One of two folding blades is needed for a 686 mm drone propeller that turns clockwise seen from above. It swings on a 12 mm bush whose axis is 38 mm from the shaft's, in a 12 mm high space between washers of 22 mm diameter, beside a 38 mm round spacer on the shaft, and must fold 90 degrees either way for transport; a turning lid lies 38 mm below its middle plane. At 5,200 rpm the blade gives 90 N of lift and takes up to 4 N m of drive torque, in pesticide mist and sun, and 9,000 are needed a year.

Lift bends the blade most at its neck. With the lift centred about 240 mm from the shaft, the section at 54 mm sees 90 × 0.186 = 17 N m. I make it 32 × 11.6 mm there, nearly as deep as the 12 mm eye. After coring it keeps an estimated 335 mm³, so the stress is about 50 MPa before spin helps.

The highest stress lies farther out, where the blade is thin. At 92 mm lift still bends it with 90 × 0.148 = 13.3 N m, and the 6.2 mm thick section has only an estimated 165 mm³: about 80 MPa before spin helps. The 40 g beyond it pull with 0.040 × 0.173 × 545² = 2.1 kN, about 2.7 mm above the section, which takes off 5.5 N m. The other 7.8 N m make 47 MPa and the pull adds 9 MPa, so about 56 MPa remain, against some 100 MPa that moist PA6-GF30 bears.

PA6-GF30 is stiff enough and moulds the twisted shape directly. A solid root would form voids, so five narrow pockets core it from below, four of them running along the load. The edges keep a 0.9 mm land for the mould's parting.

The eye is 36 mm across, which leaves 1 mm to the spacer. The widest chord is 65 mm, and the pitch is 330 mm. From 54 mm outward the blade rises by 1.5 degrees, so that its spin pulls against the lift's bending.

CAD program (CadQuery, mm):

```python
"""Propeller blade CW. The origin lies on the bush's axis in the blade's middle plane, with the tip toward +x and z up; the shaft is at x = -38, and the radii in BLADE count from it."""

import math
import cadquery as cq

PROP_D = 686  # 27 inches
PIVOT_R = 38
EYE_HUB_D, EYE_RIM = 23, (2.5, 8.6)  # the eye is ROOT_T thick under its washers; so far from its edge it is still so thick
ROOT_D = 36
ROOT_T = 12
BUSH_D = 12
CORE_W, CORE_DRAFT, CORE_ROUND = 2.8, 1, 0.8  # width and draft of the pockets, and the radius at their floor
EYE_CORE_R, EYE_CORE_ARC, EYE_CORE_FLOOR = 11.6, 72, 2.8  # a curved one behind the bush: its radius, its length in degrees and the height of its floor
NECK_CORES = (((-7.5, -11.2, 3), (54, -8.4, -4)), ((8, -3.8, 3.2), (54, -2.8, -0.4)), ((8, 3.8, 3.2), (54, 2.8, 2.4)), ((-7.5, 11.2, 1.8), (54, 8.4, 4.2)))
PROP_PITCH, BLADE_CAMBER, BLADE_LAND = 330, 0.05, 0.9  # 13 inches; as a share of the chord; the edges keep a land
BLADE_RISE, RISE_FROM = 1.5, 54  # from this radius on the blade rises by so many degrees, so that its spin takes off part of the thrust's bending
BLADE = [(42, 15, 30, 9.6, 0), (54, 16, 32, 11.6, 0.03), (70, 16, 36, 9.8, 0.35), (92, 16.5, 53, 6.2, 0.85), (118, 18, 65, 5.4, 1), (150, 18, 60, 4.4, 1), (184, 16.5, 50, 3.7, 1), (224, 14, 40, 3.2, 1), (264, 11, 32, 2.7, 1), (301, 8, 23, 2.2, 1), (328, 5, 16, 1.8, 1), (PROP_D / 2, 2, 9, 1.4, 1)]
Z = cq.Vector(0, 0, 1)


def polar(r, heading):
    return cq.Vector(r * math.cos(math.radians(heading)), r * math.sin(math.radians(heading)), 0)


def tan(degrees):
    return math.tan(math.radians(degrees))


BLADE_STEPS = [0, 0.08, 0.18, 0.33, 0.52, 0.76, 1]


def blade_row(row, hand):
    """Points along the back and the face of one blade section, leading edge first."""
    radius, lead, chord, thick, share = row
    twist, back, face = share * math.atan(PROP_PITCH / (2 * math.pi * radius)), [], []
    for u in (0, 0.04, 0.14, 0.3, 0.5, 0.75, 1):
        airfoil, neck = 2.6 * math.sqrt(u) * (1 - u), (4 * u * (1 - u)) ** 0.3
        half = (BLADE_LAND + (thick - BLADE_LAND) * (share * airfoil + (1 - share) * neck)) / 2
        y = lead - u * chord * math.cos(twist)
        z = max(radius - RISE_FROM, 0) * tan(BLADE_RISE) + y * math.tan(twist) + share * 4 * BLADE_CAMBER * chord * u * (1 - u)
        back.append(cq.Vector(radius - PIVOT_R, y * hand, z + half))
        face.append(cq.Vector(radius - PIVOT_R, y * hand, z - half))
    return back, face


def core_section(height, middle=0):
    """The drafted cross-section of a pocket, standing on its mouth."""
    mouth, top = CORE_W / 2, CORE_W / 2 - height * tan(CORE_DRAFT)
    return [(middle - mouth, 0), (middle + mouth, 0), (middle + top, height), (middle - top, height)]


def core_end(height, at, heading):
    """Half a cone that rounds the end of a pocket."""
    cone = cq.Solid.makeCone(CORE_W / 2, CORE_W / 2 - height * tan(CORE_DRAFT), height, angleDegrees=180)
    return cq.Workplane(obj=cone).rotate((0, 0, 0), (0, 0, 1), heading - 90).translate(at)


def root_cores(hand):
    """The pockets under a blade's root; the long ones follow the load, and run out as the blade grows thin."""
    height = ROOT_T + EYE_CORE_FLOOR
    start, end = 180 - EYE_CORE_ARC / 2, 180 + EYE_CORE_ARC / 2
    eye = (
        cq.Workplane("XZ")
        .polyline(core_section(height, EYE_CORE_R))
        .close()
        .revolve(EYE_CORE_ARC, (0, 0, 0), (0, 1, 0))
        .rotate((0, 0, 0), (0, 0, 1), start)
        .union(core_end(height, polar(EYE_CORE_R, start), start - 90))
        .union(core_end(height, polar(EYE_CORE_R, end), end + 90))
        .translate((0, 0, -ROOT_T))
        .faces(">Z").edges().fillet(CORE_ROUND)
    )
    cores = [eye]
    height = 2 * ROOT_T
    for ends in NECK_CORES:
        first, last = (cq.Vector(x, hand * y, z) for x, y, z in ends)
        run = last - first
        middle = first + run * 0.5
        straight = run.x - CORE_W
        floor = cq.Plane(origin=middle, xDir=run, normal=run.cross(Z.cross(run)))
        above = cq.Workplane(floor).rect(2 * run.x, 2 * run.x).extrude(3 * ROOT_T)
        neck = (
            cq.Workplane("YZ", origin=(-straight / 2, 0, 0))
            .polyline(core_section(height))
            .close()
            .extrude(straight)
            .union(core_end(height, (-straight / 2, 0, 0), 180))
            .union(core_end(height, (straight / 2, 0, 0), 0))
            .rotate((0, 0, 0), (0, 0, 1), math.degrees(math.atan2(run.y, run.x)))
            .translate((middle.x, middle.y, -ROOT_T))
            .cut(above)
            .faces(">Z").edges().fillet(CORE_ROUND)
        )
        cores.append(neck)
    return cores


hand = -1

sections = []
for row in BLADE:
    back, face = blade_row(row, hand)
    sections.append(cq.Wire.assembleEdges([
        cq.Edge.makeSpline(back, parameters=BLADE_STEPS),
        cq.Edge.makeLine(back[-1], face[-1]),
        cq.Edge.makeSpline(face, parameters=BLADE_STEPS),
        cq.Edge.makeLine(face[0], back[0]),
    ]))
eye = [(0, ROOT_T / 2), (EYE_HUB_D / 2, ROOT_T / 2), (ROOT_D / 2 - EYE_RIM[0], EYE_RIM[1] / 2), (ROOT_D / 2, 1.2)]
root = (
    cq.Workplane("XZ")
    .polyline(eye + [(r, -z) for r, z in eye[::-1]])
    .close()
    .revolve(360, (0, 0, 0), (0, 1, 0))
)
piece = cq.Workplane(obj=cq.Solid.makeLoft(sections)).union(root)
for core in root_cores(hand):
    piece = piece.cut(core)
piece = piece.cut(cq.Workplane("XY").circle(BUSH_D / 2 + 0.1).extrude(ROOT_T, both=True))

result = piece
```
